- Holds one capped blood tube in a swing-out centrifuge, and lifts out by hand for washing. Datum: the swing axis, with the bucket upright.
- Hangs in a steel ring: 19.2 mm bore with a 0.8 mm chamfer, flat top 4 mm above the axis, 24.5 mm across at its narrowest.
- Tube: 12.2 to 13 mm across and 75 mm long, its round bottom 53.5 mm below the axis. It must stand 10 mm proud. Caps are up to 17 mm across and reach 14 mm down the tube.
- Under the tube goes a rubber cushion, 13.7 mm across and 1.8 mm thick at the middle. Its top edge is 50 mm below the axis and its underside is a 140 degree cone.
- The chamber wall is 68.5 mm from the axis when the bucket is level.
- At 4,000 rpm the ring holds it against 1,100 N.
- Detergent, ethanol, autoclave at 121 C. All within 1 g of each other.
- 2,400 a year.

The bucket's own mass adds to the pull at speed, so it is aluminium. 6061-T6 is strong enough: the collar bears on the ring over about 83 mm2, so 1,100 N gives 13 MPa, and the 2.5 mm wall sees under 9.

It is turned from bar, which keeps wall and mass even; buckets are then sorted by mass. The body is 19 mm, 0.1 mm clear a side in the ring, under a 24 mm collar. A 0.6 mm radius at the collar's root sits inside the ring's chamfer.

The mouth is 9.5 mm above the axis, so the tube stands 12 mm proud. A deep cap would land on a plain mouth, so a recess 17.2 mm wide and 2.5 mm deep takes its skirt, and a cone below it leads the tube into the 14 mm bore.

At the bottom a 13.5 mm socket grips the cushion, and its floor is left as the drill's 140 degree point. The tip ends 57 mm below the axis.

The part in build123d (millimetres):

```python
"""Bucket. Origin: on the pins' axis, as it hangs in its ring."""

from math import radians, tan
from build123d import *

RATED_R = 105  # rotor axis to the tube's seat in a level bucket: 1,878 x g at 4,000 rpm
PIVOT_R = 51.5
RING_H = 8
BUCKET_D, BUCKET_DROP = 19, 57  # its tip under the pins
COLLAR_D, COLLAR_H, COLLAR_ROOT = 24, 5.5, 0.6
TIP_CHAMFER, COLLAR_CHAMFER = 4, 0.4
BORE_D = 14  # 13x75 hole, for 5 ml blood tubes
RECESS_D, RECESS_H = 17.2, 2.5  # the lead-in is sunk and wider, for a cap that reaches up to 14.5 down the tube
SOCKET_D, POINT_ANGLE = 13.5, 140  # the drilled end of the reamed bore, which grips the cushion
COLLAR_Z = RING_H / 2
MOUTH_Z = COLLAR_Z + COLLAR_H
CUSHION_T = 1.8
SEAT_H = 3.5
SEAT_Z = PIVOT_R - RATED_R
FLOOR_Z, SOCKET_Z = SEAT_Z - CUSHION_T, SEAT_Z + SEAT_H


def floor_z(radius):
    """Height of a bucket's drilled floor, at this radius."""
    return FLOOR_Z + radius / tan(radians(POINT_ANGLE / 2))


ledge = MOUTH_Z - RECESS_H
with BuildPart() as bucket:
    with BuildSketch(Plane.XZ) as section:
        Polygon((0, FLOOR_Z), (0, -BUCKET_DROP), (BUCKET_D / 2 - TIP_CHAMFER, -BUCKET_DROP), (BUCKET_D / 2, TIP_CHAMFER - BUCKET_DROP),
                (BUCKET_D / 2, COLLAR_Z), (COLLAR_D / 2, COLLAR_Z), (COLLAR_D / 2, MOUTH_Z),
                (RECESS_D / 2, MOUTH_Z), (RECESS_D / 2, ledge), (BORE_D / 2, ledge - (RECESS_D - BORE_D) / 2),
                (BORE_D / 2, SOCKET_Z), (SOCKET_D / 2, SOCKET_Z), (SOCKET_D / 2, floor_z(SOCKET_D / 2)), align=None)
        fillet(section.vertices().sort_by_distance((BUCKET_D / 2, COLLAR_Z, 0))[0], COLLAR_ROOT)
        chamfer(section.vertices().group_by(Axis.X)[-1], COLLAR_CHAMFER)
    revolve()

result = bucket.part
```
